This part closes the top and the bottom of a sheet-steel cable housing behind a robot's round base drum.

- Datum: the drum's axis, x forward. The drum's outside radius is 265 mm.
- Housing: inner faces at y = ±158 mm and x = −378 mm, with bends of 2 mm inner radius. The joint is permanent.
- A fixed 25 mm post stands upright through both ends, 288 mm from the axis at 172°. A rubber grommet stays on it; its groove is 32 mm across and takes 2 mm sheet.
- For service the whole housing draws off outward along the post's radius. Post and grommet stay in place.
- The upper end also carries a 40 mm square cable stand, centred at x = −344 mm.
- Dust and splashes. 2,000 a year, one pattern for both places.

A closed hole would trap the housing on the post, so the opening has to run out toward the drum. I cut a 32 mm slot along the 172° radius. It starts at the drum's edge and ends in a half round about the post, 304 mm from the axis. As the housing goes on, the slot slides into the grommet's groove.

The blank is 2 mm S235, which fits that groove and welds to the housing. It is flat, so laser cutting makes it complete.

It lies inside the housing's walls, 316 mm wide, with 3 mm corners that clear the 2 mm bends. The front edge is an arc of 265.3 mm radius, 0.3 mm off the drum. About 77 mm of sheet stays behind the slot, and the slot stops short of the stand's foot. Top and bottom use the same blank, coated after welding.

The model, in CadQuery:

```python
"""Housing end. Its slot is open toward the drum, so the housing draws off past the notch post."""

import math
import cadquery as cq

SHEET = 2
DRUM_R = 265
DUCT_HALF = 160
DUCT_X = -380
POST_ANGLE = 172
POST_R = 288
POST_SLOT = 32


def polar(r, angle):
    return r * math.cos(math.radians(angle)), r * math.sin(math.radians(angle))


drum = cq.Workplane("XY").circle(DRUM_R + 0.3).extrude(SHEET)
slot = (
    cq.Workplane("XY")
    .pushPoints([polar(DRUM_R, POST_ANGLE)])
    .slot2D(2 * (POST_R - DRUM_R) + POST_SLOT, POST_SLOT, POST_ANGLE)
    .extrude(SHEET)
)

result = (
    cq.Workplane("XY", origin=(DUCT_X + SHEET, 0, 0))
    .box(-DUCT_X - SHEET, 2 * (DUCT_HALF - SHEET), SHEET, centered=(False, True, False))
    .edges("|Z and <X")
    .fillet(3)
    .cut(drum)
    .cut(slot)
)
```
